- The soft-mounted base from which a drone's tilting camera hangs.
- Datum: centre of its top face, z up, camera looking toward −y.
- Four rubber posts at (±25.5, ±14): 5 mm necks, made for 1.6 mm of thickness.
- Two fixed 3 mm catch pins at (±24.5, −4.5), with 9 mm washers whose tops stand at z = −4.1. Normal sway must not touch them.
- Camera bracket: flange 33 × 14.3 mm, top at z = −3, held by M2 screws at (±13, 0).
- Servo in the bracket: 12.2 × 8 mm, top at z = −1.6, 0.06 N·m stall about x. The bracket is open above its 6.4 mm collar, at x = 6.1 to 7.3, axis at z = −16.7.
- Leads rise through a 6 × 8 mm belly opening at (−26.5, 5); the 1.4 mm camera lead needs holding beside it.
- Above: battery bay at z = 2.4. Below: the camera's tail swings up to z = −5.1. Skids stand 38 mm to each side.
- Shock: 8 N. 20,000 a year.

The plate must be light, stiff and tough enough to land on its catch pins. I mould it in polycarbonate as a shallow tray, 65 × 42 mm: a 1.6 mm sheet with a rim. Its 4.5 mm depth stays above the camera's swing.

The posts' holes are 5 mm. Those for the catch pins are 6.5 mm, which leaves 1.75 mm of sway all round, while the 9 mm washers can't pass.

Two bosses reach down to z = −3 with 3 mm holes for M2 inserts, and the bracket seats on them. Long ribs on both sides of its flange locate it and stiffen the sheet. Two shorter ribs, 8.1 mm apart, hold the servo's top against its torque. A tongue reaches down to z = −13.1 and closes the bracket over the servo's collar.

A 6 × 8 mm window passes the leads. A keyhole with a 1.1 mm mouth opens into it and grips the camera's lead.

CAD program (FreeCAD, mm):

```python
"""Camera plate. Its top lies on z = 0; underneath it is hollow inside a rim."""

import math
import FreeCAD as App
import Part
from FreeCAD import Vector

PIVOT_Z = 58
DRAFT, PIN_DRAFT = 1, 0.55
WALL, ROOT_R = 1.6, 0.5
RIB = 1
WINDOW_AT, WINDOW_W, WINDOW_L = (-26.5, 5), 6, 8  # lets the camera's plugs through belly and plate
POST_X = 25.5
POST_Y = 14
POST_SEAT = 5
KEEPER_X = 24.5
KEEPER_Y = -4.5
KEEPER_HOLE = 6.5
PLATE_W, PLATE_L, PLATE_R, PLATE_H, PLATE_Z = 65, 42, 5, 4.5, 74.7
INSERT_X, INSERT_D, INSERT_L, INSERT_BOSS = 13, 3, 3, 6  # M2 inserts
LUG_R = 7
FLANGE_W = 33
SERVO_H = 12.2
SERVO_W = 8
SERVO_PLAY = 0.1
SERVO_COLLAR = 6.4
CORD_D = 1.4
CORD_THROAT = 1.1
PLATE_GRIP = (-22.2, 7)


def tan(degrees):
    return math.tan(math.radians(degrees))


def stud(d, z0, z1, x, y, draft=DRAFT):
    """A round boss: d across at its free end z0, growing by its draft up to z1."""
    h = z1 - z0
    return Part.makeCone(d / 2, d / 2 + h * tan(draft), h, Vector(x, y, z0))


def wedge(w, l, z0, z1, dw, dl):
    """A block w by l at z0, each side drawn in by dw in x and dl in y at z1."""
    block = Part.makeWedge(-w / 2, 0, -l / 2, dl - l / 2, dw - w / 2,
                           w / 2, abs(z1 - z0), l / 2, l / 2 - dl, w / 2 - dw)
    block = block.rotated(Vector(0, 0, 0), Vector(1, 0, 0), 90 if z1 > z0 else -90)
    return block.translated(Vector(0, 0, z0))


def prism(w, l, z0, z1, draft=DRAFT, x=0, y=0):
    """A rectangle laid at z0 and drawn to z1, narrowing by its draft."""
    inset = abs(z1 - z0) * tan(draft)
    return wedge(w, l, z0, z1, inset, inset).translated(Vector(x, y, 0))


def rounded_prism(w, l, r, z0, z1, draft=DRAFT):
    """A rounded rectangle laid at z0 and drawn up to z1, narrowing by its draft."""
    h = z1 - z0
    inset = h * tan(draft)
    pieces = [wedge(w - 2 * r, l, z0, z1, 0, inset)]
    for (x, y), turn in zip(corners(w - 2 * r, l - 2 * r), (180, 90, 270, 0)):
        quarter = Part.makeCone(r, r - inset, h, Vector(0, 0, 0), Vector(0, 0, 1), 90)
        quarter = quarter.rotated(Vector(0, 0, 0), Vector(0, 0, 1), turn)
        pieces.append(quarter.translated(Vector(x, y, z0)))
    return wedge(w, l - 2 * r, z0, z1, inset, 0).multiFuse(pieces).removeSplitter()


def at_height(edge, z):
    return all(abs(v.Z - z) < 1e-3 for v in edge.Vertexes)


def corners(w, l):
    return [(x * w / 2, y * l / 2) for x in (-1, 1) for y in (-1, 1)]


def hole(d, x, y):
    return Part.makeCylinder(d / 2, 2 * PLATE_H, Vector(x, y, -PLATE_H))


def cord_grip(x, y):
    """A keyhole that the camera's lead is pressed into, its mouth toward -x."""
    return [
        Part.makeCylinder(CORD_D / 2, WALL, Vector(x, y, -WALL)),
        Part.makeBox(3, CORD_THROAT, WALL, Vector(x - 3, y - CORD_THROAT / 2, -WALL)),
    ]


plate = rounded_prism(PLATE_W, PLATE_L, PLATE_R, -PLATE_H, 0)
plate = plate.makeChamfer(0.4, [e for e in plate.Edges if at_height(e, 0)])
plate = plate.cut(rounded_prism(PLATE_W - 2 * WALL, PLATE_L - 2 * WALL, PLATE_R - WALL, -PLATE_H, -WALL))
plate = plate.makeFillet(ROOT_R, [e for e in plate.Edges if at_height(e, -WALL)])

added = [stud(INSERT_BOSS, -INSERT_L, -WALL, x, 0) for x in (INSERT_X, -INSERT_X)]
holes = [hole(INSERT_D, x, 0) for x in (INSERT_X, -INSERT_X)]
for y in (-1, 1):  # fences that locate the bracket and stiffen the plate
    added.append(prism(FLANGE_W, RIB + 0.1, -WALL, -PLATE_H, 0.6, y=y * (LUG_R + 0.85)))
    added.append(prism(SERVO_H - 2, RIB + 0.1, -WALL, 0.1 - INSERT_L, 0.6,
                       y=y * (SERVO_W + SERVO_PLAY + RIB + 0.1) / 2))  # takes the servo's torque
tongue = PIVOT_Z + SERVO_COLLAR / 2 + 0.4 - PLATE_Z
added.append(prism(1.45, SERVO_COLLAR + 0.1, -WALL, tongue, PIN_DRAFT, x=SERVO_H / 2 + 0.75))  # closes the bracket's slot over the servo
plate = plate.multiFuse(added).removeSplitter()

for x, y in corners(2 * POST_X, 2 * POST_Y):
    holes.append(Part.makeCone(POST_SEAT / 2 + 0.5, POST_SEAT / 2, 0.5, Vector(x, y, -WALL)))
    holes.append(Part.makeCylinder(POST_SEAT / 2, WALL - 0.5, Vector(x, y, 0.5 - WALL)))
holes += [hole(KEEPER_HOLE, x, KEEPER_Y) for x in (KEEPER_X, -KEEPER_X)]
window = Part.makeBox(WINDOW_W, WINDOW_L, WALL,
                      Vector(WINDOW_AT[0] - WINDOW_W / 2, WINDOW_AT[1] - WINDOW_L / 2, -WALL))
holes.append(window.makeFillet(1.5, [e for e in window.Edges if e.BoundBox.ZLength > WALL / 2]))
holes += cord_grip(*PLATE_GRIP)
plate = plate.cut(holes).removeSplitter()

result = plate
Part.show(result)
```
